We need the middle housing of a servo motor, 20,000 a year. It holds the wound stator and joins two end castings. Take z = 0 at the front joint; the rear joint is at z = 90. Each end casting has a 121 H7 bore, 7.2 deep, with a lead-in opening to 122.2. M6 screws reach up to 12.4 mm in from each end, at (59.5, 34) and the three points got by quarter turns.

The steel stator is 116.2 across and lies from z = 6 to 96. Its coil ends stay within 112 mm diameter. Down its underside runs a groove 4.2 wide, with its floor at radius 55.5. It is rolled from hinged segments, so it must be gripped all round, cold and at 120 °C, against 29.4 N m. Joints must be watertight to IP67. Stay within a 140 mm square. Still air cools the outside.

The section is the same from end to end, so I extrude it in 6063-T6 and saw it. A 128 mm tube carries eight rails out to a 130 mm square. Four have 5 mm holes straight from the die, tapped M6 for 17 mm at each end. The other four are split into 2 mm ribs, which give the air more surface.

The bore is 116 mm, with a 114 mm shoulder at z = 6 to stop the stator. That leaves 0.2 mm of interference cold and 0.07 at 120 °C. A hole at z = 83 takes a 4 mm dowel into the stator's groove. At radius 58 the full torque is 507 N, or 40 MPa of shear in the dowel, which it can bear alone. But its hole runs right through the wall, and the shrink, which stretches the wall by up to 0.17%, can open it by three times that, or 0.02 mm: all of the dowel's press fit. The press alone wouldn't keep that spot watertight to IP67, so I have a wicking anaerobic sealant run in round the dowel once the stator is in and the frame is cold, when the hole is widest. It fills gaps up to about 0.1 mm and stands 150 °C. Aluminium cures it slowly, so an activator goes on first, and both go in before the spigots are finished, while the gap is free of coolant.

Each end has a spigot 120.97 across and 7 long. Its O-ring groove leaves 1.15 mm under the casting's bore for 1.5 mm cord, with a land on each side to centre the casting. The spigots are finished after the stator is in, because the shrink swells them.

CAD program (CadQuery, mm):

```python
"""Frame."""

import math
import cadquery as cq

SQUARE = 130
HALF = SQUARE / 2
BODY_R = 64
RAIL_IN, RAIL_OUT = 27, 39
BOLT = (59.5, 34)
SPIGOT_D = 121
SPIGOT_LENGTH = 7
SPIGOT_PLAY = 0.03
LEAD_IN_LENGTH = 1.6
GROOVE_DEPTH = 1.15
GROOVE_WIDTH = 2
PITCH = {2.5: 0.45, 3: 0.5, 4: 0.7, 6: 1, 8: 1.25}
DOWEL_PRESS = 0.02
FLANGE_DEPTH = 29
FRAME_AT, FRAME_LENGTH = FLANGE_DEPTH, 90
RIB_GAP, RIB_PITCH, RIB_ROOT, FLUTE_DEPTH = 3, 5, 56.5, 0.8
FRAME_THREAD = 17
SHOULDER_D = 114  # the stack is dropped against this step
STATOR_PIN = (4, 8)
STATOR_PIN_AT = 112
STATOR_D = 116
STACK_AT = 35


def turned_by(point, degrees):
    a = math.radians(degrees)
    return (point[0] * math.cos(a) - point[1] * math.sin(a), point[0] * math.sin(a) + point[1] * math.cos(a))


def around(point, count=4):
    return [turned_by(point, 360 * k / count) for k in range(count)]


def section(corners):
    """A turned solid from the corners (r, z) of half its section."""
    return cq.Workplane("XZ").polyline(corners).close().revolve(360, (0, 0, 0), (0, 1, 0))


BOLTS = around(BOLT)


def frame_profile(bottom, length):
    """The extruded section: a tube with four fluted bolt rails and four sets of three ribs."""
    middle = (RAIL_IN + RAIL_OUT) / 2
    width = RAIL_OUT - RAIL_IN
    plane = cq.Plane.XY(origin=(0, 0, bottom))

    profile = (
        cq.Workplane(plane)
        .circle(BODY_R)
        .extrude(length)
        .union(cq.Workplane(plane).pushPoints([(0, middle), (0, -middle)]).rect(SQUARE, width).extrude(length))
        .union(cq.Workplane(plane).pushPoints([(middle, 0), (-middle, 0)]).rect(width, SQUARE).extrude(length))
    )

    ribs = (
        cq.Sketch()
        .push([(RIB_ROOT + 15 / 2, -middle - RIB_PITCH / 2), (RIB_ROOT + 15 / 2, -middle + RIB_PITCH / 2)])
        .rect(15, RIB_GAP)
        .reset()
        .vertices()
        .fillet(1.2)
        .reset()
    )
    flute_x = HALF - FLUTE_DEPTH + 3 / 2
    flutes = (
        cq.Sketch()
        .push([(flute_x, middle - RIB_PITCH / 2), (flute_x, middle + RIB_PITCH / 2)])
        .rect(3, RIB_GAP)
        .reset()
        .vertices()
        .fillet(0.3)
        .reset()
    )
    for sketch in (ribs, flutes):
        gaps = cq.Workplane(plane).placeSketch(sketch).extrude(length)
        for k in range(4):
            profile = profile.cut(gaps.rotate((0, 0, 0), (0, 0, 1), 90 * k))

    def on_square(edge):
        c = edge.Center()
        return abs(max(abs(c.x), abs(c.y)) - HALF) < 0.01

    def beside_rail(edge):
        c = edge.Center()
        return abs(math.hypot(c.x, c.y) - BODY_R) < 0.01 and min(abs(c.x), abs(c.y)) > 1

    profile = profile.edges("|Z").filter(on_square).fillet(0.4)
    profile = profile.edges("|Z").filter(beside_rail).fillet(0.8)

    return profile.cut(cq.Workplane(plane).circle(SHOULDER_D / 2).extrude(length)).cut(
        cq.Workplane(plane).pushPoints(BOLTS).circle((6 - PITCH[6]) / 2).extrude(length)
    )


FRAME_GROOVE = LEAD_IN_LENGTH + 1  # from the joint face to the O-ring's groove; a land on each side of it centres the end piece
FRAME_BORE = [
    (STATOR_D / 2 + 0.4, FRAME_LENGTH + SPIGOT_LENGTH),
    (STATOR_D / 2, FRAME_LENGTH + SPIGOT_LENGTH - 0.8),
    (STATOR_D / 2, STACK_AT - FRAME_AT),
]
PIN_FACE = cq.Plane(origin=(0, -BODY_R, STATOR_PIN_AT - FRAME_AT), xDir=(1, 0, 0), normal=(0, -1, 0))

r, tip = (SPIGOT_D - SPIGOT_PLAY) / 2, SPIGOT_LENGTH
floor = SPIGOT_D / 2 - GROOVE_DEPTH
end = [
    (0, -tip),
    (r - 0.4, -tip),
    (r, 0.4 - tip),
    (r, -FRAME_GROOVE - GROOVE_WIDTH),
    (floor, -FRAME_GROOVE - GROOVE_WIDTH),
    (floor, -FRAME_GROOVE),
    (r, -FRAME_GROOVE),
    (r, 0),
    (SQUARE, 0),
]
frame = (
    frame_profile(-tip, FRAME_LENGTH + 2 * tip)
    .intersect(section(end + [(x, FRAME_LENGTH - z) for x, z in end[::-1]]))
    .cut(section([(0, FRAME_BORE[0][1]), *FRAME_BORE, (0, FRAME_BORE[-1][1])]))
)
# right through the wall; sealed round the dowel once the stator is in and the frame is cold
frame = frame.cut(cq.Workplane(PIN_FACE).circle((STATOR_PIN[0] - DOWEL_PRESS) / 2).extrude(-STATOR_PIN[1]))
for z in (0, FRAME_LENGTH - FRAME_THREAD):
    frame = frame.cut(cq.Workplane("XY", origin=(0, 0, z)).pushPoints(BOLTS).circle(3).extrude(FRAME_THREAD))

result = frame
```
